This is the bed of a belt-driven linear axis in a dispensing robot. A 17 kg sled (170 N) runs along it; glue may drip nearby. Yearly need: 200.

Datum: centre of the bed, z 0 at the rail seats, y along the travel.
- Two 15 mm rails at x ±32, M4 every 60 mm from y −300 to 300; one needs a side stop. Their blocks are 34 mm wide, undersides at z 4.5.
- Sled underside at z 24, 176 mm wide.
- Two bearers, tops at z −8, y −210 and 190: M6 at x ±79.
- Motor below at y 296: pilot 38.1, M4 on a 47.14 square.
- Idler pin, 10 mm, at y −296, moves ±6; its block's M4 screws at x ±13, and a lug's at x ±13, y −270.
- End plates at y ±330: M5 at x ±55, z 13.
- Deck sheets, undersides at z 0.5, edges at x ±70.3: M3 at x ±79, y 0 and ±300.
- Sensor lead, 3 mm, at (−14, −321), in a rubber grommet for a 7 mm hole; M4 earth screw at (−79, −100).

Stiffness between the bearers settles the section. A flat strip 176 × 8 mm has I = 7,500 mm⁴ and would sag 170 × 400³ / (48 × 70,000 × 7,500) = 0.43 mm at mid-span. With 4 mm walls up to z 21 and their screw ports, I is about 82,000 mm⁴ and the sag about 0.04 mm. The walls stop 3 mm below the sled.

I extrude it in 6063-T6, since everything except the holes is constant along its 660 mm. The floor is 8 mm, and the rail screws reach 6.8 mm into its M4 threads. Outside the rails it drops by 3 mm, so only the raised strip has to be skimmed. A rib, 3 mm wide and 2 mm high, is milled in the same cut as the stop for one rail.

Ledges outside the walls rest on the bearers and carry the deck sheets. The ports at x ±55 take the end plates' M5 threads. The idler pin gets a slot 10.2 mm wide.

The part in CadQuery (millimetres):

```python
"""Y channel."""

import cadquery as cq

PITCH = {3: 0.5, 4: 0.7, 5: 0.8, 6: 1, 8: 1.25}
CORE = {3: 2.5, 4: 3.3, 5: 4.2, 6: 5, 8: 6.8}
CLEAR = {3: 3.4, 4: 4.5, 5: 5.5, 6: 6.6, 8: 9}
COUNTERSINK = 2.24  # head of ISO 10642, in diameters
DECK_Z = 190
SIDE_TOP_T = 10
DECK_T = 1.5
DECK_SEAT = DECK_Z - DECK_T
DECK_SCREW_Y = (-300, 0, 300)
BEARER_Y = (-210, 190)
BEARER_TOP = DECK_Z - SIDE_TOP_T
CHANNEL_EARTH_AT = (-79, -100)
TRAVEL, OVERTRAVEL = 500, 3
REACH = TRAVEL / 2 + OVERTRAVEL
SLED_L = 120
BUFFER_L = 17
STOP_Y = REACH + SLED_L / 2 + BUFFER_L
FLOOR_T = 8
RAIL_W = 15
RAIL_PITCH = 60
RAIL_X = 32
SHOULDER = (3, 2)  # milled rib that the master rail is set against
RAIL_HOLES = [(s * RAIL_X, k * RAIL_PITCH) for s in (-1, 1) for k in range(-5, 6)]
PULLEY_Y = 296
MOTOR_HOLES = 47.14
MOTOR_PILOT = 38.1
TENSION_SCREW_X = 13
TENSION_PLAY = 12
LUG_Y = -PULLEY_Y + 26
SENSOR_LEAD_AT, LEAD_HOLE = (-14, -STOP_Y + 9), 7
Y_SEAT = BEARER_TOP + FLOOR_T
MODULE_W = 140
MODULE_WALL_H = 21
MODULE_LEDGE = 18
MODULE_SCREW_X = MODULE_W / 2 + MODULE_LEDGE / 2
MODULE_PORT = (55, 13)


def grid(dx, dy, x=0, y=0):
    return [(x + i * dx / 2, y + j * dy / 2) for i in (-1, 1) for j in (-1, 1)]


def both_sides(half):
    return half + [(-x, z) for x, z in reversed(half)]


def tap(m, grip):
    """Blind thread for a screw that goes in by grip, from the origin along -y."""
    thread, core = grip + 1.5 * PITCH[m], grip + 3.5 * PITCH[m]
    return (
        cq.Workplane("XY")
        .polyline([
            (0, 0),
            (m / 2, 0),
            (m / 2, -thread),
            (CORE[m] / 2, -thread),
            (CORE[m] / 2, -core),
            (0, -core - 0.3 * CORE[m]),
        ])
        .close()
        .revolve(360, (0, 0, 0), (0, 1, 0))
    )


def channel_body():
    half = MODULE_W / 2
    corners = both_sides([
        (half + MODULE_LEDGE, -FLOOR_T),
        (half + MODULE_LEDGE, ledge),
        (half, ledge),
        (half, MODULE_WALL_H),
        (half - 4, MODULE_WALL_H),
        (half - 4, -3),
        (43, -3),
        (43, 0),
    ])
    body = (
        cq.Workplane("XZ")
        .polyline(corners)
        .close()
        .extrude(STOP_Y, both=True)
        # the corners at floor and ledge height stay sharp
        .edges("|Y")
        .filter(lambda e: not -0.1 < e.Center().z < ledge + 0.1)
        .fillet(1)
    )

    # Of two rails only one has the rib; the other is lined up by running the sled along.
    shoulder = (
        cq.Workplane("XZ")
        .center(RAIL_X + (RAIL_W + SHOULDER[0]) / 2, SHOULDER[1] / 2)
        .rect(*SHOULDER)
        .extrude(STOP_Y, both=True)
    )
    body = body.union(shoulder)

    x, z = MODULE_PORT
    for s in (-1, 1):
        port = cq.Workplane("XZ").center(s * x, z).circle(5).extrude(STOP_Y, both=True)
        web = cq.Workplane("XZ").center(s * x, (z - 3) / 2).rect(4, z + 3).extrude(STOP_Y, both=True)
        body = body.union(port.union(web))
    return body


ledge = DECK_SEAT - Y_SEAT
channel = channel_body()

# The holes that rails, motor, idler and sensor lead need in the floor of a belt axis.
tapped = (
    RAIL_HOLES
    + grid(MOTOR_HOLES, MOTOR_HOLES, 0, PULLEY_Y)
    + [(s * TENSION_SCREW_X, y) for s in (-1, 1) for y in (-PULLEY_Y, LUG_Y)]
)
channel = (
    channel.copyWorkplane(cq.Workplane("XY"))
    .pushPoints(tapped)
    .hole(4)
    .pushPoints([SENSOR_LEAD_AT])
    .hole(LEAD_HOLE)
    .pushPoints([(0, -PULLEY_Y)])
    .slot2D(TENSION_PLAY + 10.2, 10.2, 90)
    .cutBlind(-FLOOR_T)
)
channel = (
    channel.copyWorkplane(cq.Workplane("YX", origin=(0, PULLEY_Y, -FLOOR_T)))
    .pushPoints([(0, 0)])
    .cskHole(MOTOR_PILOT + 0.1, MOTOR_PILOT + 1, 90)
)

# ledges
channel = (
    channel.copyWorkplane(cq.Workplane("XY", origin=(0, 0, ledge)))
    .pushPoints([(s * MODULE_SCREW_X, y) for s in (-1, 1) for y in BEARER_Y])
    .cskHole(CLEAR[6], COUNTERSINK * 6, 90)
    .pushPoints([(s * MODULE_SCREW_X, y) for s in (-1, 1) for y in DECK_SCREW_Y])
    .hole(3)
    .pushPoints([CHANNEL_EARTH_AT])
    .hole(4)
)

# ends
for s in (-1, 1):
    thread = tap(5, 11.5).translate((s * MODULE_PORT[0], STOP_Y, MODULE_PORT[1]))
    channel = channel.cut(thread).cut(thread.mirror("XZ"))

result = channel
```
